Design the finger lever that turns the volume lock of a hand pipette.
- Datum: the top of the lock screw that it drives. The screw has 24 pointed splines, 15.4 mm across and 0.6 mm deep, down to −3 mm. Below them is a ridge 16.4 mm across and 1.2 mm high, with a sloping underside, then a neck 15.6 mm across, and at −5.5 mm a wide collar.
- The lever goes on from above once the screw is tight, pointing forwards. It must come off by hand and go on again at another angle.
- It swings 60° and rises 0.25 mm. A peg on the handle, 14 mm from the axis, reaches 1.7 mm above the datum and stops it.
- Tightening takes 240 N·mm.
- The handle's rim lies at least 0.3 mm below the datum. The mouth inside it is 21.1 mm across. On one side an ejector button stands 11.2 mm from the axis and rises 2.1 mm above the datum.
- A plunger 11.4 mm across slides through. Pressed down, it flares from 1.8 mm above the datum to 18.4 mm across at 7 mm.
- Wiped with ethanol.

The lever must grip the splines, yet be removable and adjustable by hand. PA6 is tough enough for snap claws that are used again, and it is moulded.

The splined bore has 0.05 mm of play and lets the lever be set every 15°. Two claws, 4 mm wide, catch 0.25 mm under the ridge; its sloping underside lets a firm pull free them. A window over each claw lets a short mould slide form its upper face. The skirt ends at −5.3 mm, just above the collar.

In a skirt closed all round, the claws would be too stiff to snap on and off by hand. Even if its 1 mm wall bent freely over its whole 2.4 mm below the splines, a catch of 0.35 mm would strain it 1.5 × 1 × 0.35 / 2.4² = 9%, and one of 0.25 mm still 6.5%; PA6 stands about 4% in a snap that is used again. So each window runs up to the ring, and the skirt is slit from its lower edge up to the ring, 1 mm wide, on both sides of each window, leaving a leg 1.5 mm wide beside the window. Behind these legs the splines are cleared to 16.6 mm across. The legs are 1 mm thick and 4.2 mm long down to the claw's upper face. They stand aslant on the round skirt, so they bend as if 1.65 mm thick, and strain 1.5 × 1.65 × 0.25 / 4.2² = 3.5%.

The two legs of a claw have a second moment of 0.36 mm⁴, and PA6 in room air a modulus of about 1200 MPa, so springing a claw out takes 3 × 1200 × 0.36 × 0.25 / 4.2³ = 4.4 N. The ridge's underside slopes at 53° to the axis; with a friction of 0.3 the pull is 2.7 times as much, or 2 × 2.7 × 4.4 = 24 N for both claws, which a hand can manage. Six splines at the front and six at the back stay whole, and carry 240 / 7.4 / 12 = 2.7 N each on average.

The ring is 21.6 mm across and 3.2 mm high, with a 12.1 mm hole that opens at the top for the plunger's flare. The tab reaches 15.5 mm from the axis, so tightening takes 240 / 15.5 = 15.5 N at its end. It is 3.4 mm wide and 4.2 mm high. Bending beside the ring is about 15.5 × 3.7 / 8.1 = 7 MPa. Its flank meets the peg, and its free edges are rounded for the finger.

The part in build123d (millimetres):

```python
"""Lock lever. The brief's datum, the top of the lock screw, is at Z = 28; the front is -Y.
Snaps over the splines with its tab to the front once the lock screw is tight, and is set on again at another angle when the lock wears."""

from math import cos, radians, sin
from build123d import *

LEVER_RING_D, LEVER_RING_Z, LEVER_RING_H, TAB_R, TAB_W, TAB_H = 21.6, 28, 3.2, 15.5, 3.4, 4.2
SPLINES, SPLINE_D, SPLINE_DEPTH, SPLINE_H = 24, 15.4, 0.6, 3
RIDGE_D, RIDGE_H, CLAW, CLAW_W, LEVER_SKIRT = 16.4, 1.2, 0.25, 4, 2.3  # the lever's two claws snap under the ridge
LEG_W, SLIT_W = 1.5, 1  # each claw hangs from the ring on two spring legs, between slits
BUTTON_STEM_D = 11.4
UP = (Align.CENTER, Align.CENTER, Align.MIN)
CUT = Mode.SUBTRACT


def polar(r, angle, x=0, y=0):
    return x + r * cos(radians(angle)), y + r * sin(radians(angle))


def spun(*points, mode=Mode.ADD):
    """Revolves an outline of (radius, z) about Z."""
    with BuildSketch(Plane.XZ) as outline:
        with BuildLine():
            Polyline(*points, close=True)
        make_face()
    return revolve(outline.sketch, Axis.Z, mode=mode)


def spline(play):
    with BuildSketch(Plane.XY.offset(LEVER_RING_Z - SPLINE_H)) as star:
        Polygon(*[polar(SPLINE_D / 2 + play - SPLINE_DEPTH * (k % 2), 180 * k / SPLINES) for k in range(2 * SPLINES)], align=None)
        Circle(BUTTON_STEM_D / 2 + 0.35, mode=CUT)
    return star.sketch


ring, top, bore = LEVER_RING_D / 2, LEVER_RING_Z + LEVER_RING_H, BUTTON_STEM_D / 2 + 0.35
barrel, ridge, skirt, end = SPLINE_D / 2, RIDGE_D / 2, RIDGE_D / 2 + 1.1, LEVER_RING_Z - SPLINE_H
with BuildPart() as p:
    spun((bore + 0.2, end + 0.1), (ridge + 0.05, end + 0.1), (ridge + 0.1, end - LEVER_SKIRT), (skirt - 0.1, end - LEVER_SKIRT), (skirt, LEVER_RING_Z),
         (ring, LEVER_RING_Z), (ring, LEVER_RING_Z + 1.4), (ring - 2, top), (bore + 0.7, top + 0.15), (bore + 0.05, top - 1.5), (bore, LEVER_RING_Z), (bore + 0.2, LEVER_RING_Z))
    extrude(spline(0.05), SPLINE_H, mode=CUT)
    slit = (CLAW_W + SLIT_W) / 2 + LEG_W
    with BuildPart(mode=Mode.PRIVATE) as room:  # clears the splines behind the legs
        spun((0, end - LEVER_SKIRT), (ridge + 0.15, end - LEVER_SKIRT), (ridge + 0.1, LEVER_RING_Z), (0, LEVER_RING_Z))
        Box(2 * ring, 2 * slit, top, align=UP, mode=Mode.INTERSECT)
    add(room.part, mode=CUT)
    with Locations((0, slit, end - LEVER_SKIRT), (0, -slit, end - LEVER_SKIRT)):  # slits that free the legs
        Box(2 * ring, SLIT_W, SPLINE_H + LEVER_SKIRT, align=UP, mode=CUT)
    with Locations((0, 0, end - RIDGE_H)):  # a window over each claw, up to the ring
        Box(2 * ring, CLAW_W, SPLINE_H + RIDGE_H, align=UP, mode=CUT)
    with BuildPart():
        spun((ridge - CLAW, end - RIDGE_H), (ridge - CLAW, end - RIDGE_H - 0.3), (ridge + 0.2, end - LEVER_SKIRT), (ridge + 0.2, end - RIDGE_H))
        Box(2 * ring, CLAW_W, top, align=UP, mode=Mode.INTERSECT)
    with BuildSketch(Plane.XY.offset(LEVER_RING_Z)) as tab:
        with BuildLine():
            Line((0, -barrel), (TAB_W / 2 + 2.2, -barrel))
            RadiusArc((TAB_W / 2 + 2.2, -barrel), (TAB_W / 2, -ring - 1), -5)
            Polyline((TAB_W / 2, -ring - 1), (TAB_W / 2, -TAB_R), (0, -TAB_R))
            mirror(about=Plane.YZ)
        make_face()
        fillet(tab.vertices().group_by(Axis.Y)[0].filter_by(lambda v: abs(v.X) > 1), 1.2)
    with BuildPart(mode=Mode.PRIVATE) as blade:
        extrude(tab.sketch, TAB_H, dir=(0, 0, 1))
        fillet(blade.edges().group_by(Axis.Z)[-1].filter_by(lambda e: e.center().Y < -barrel - 0.1), 0.9)
    add(blade.part)

result = p.part
```
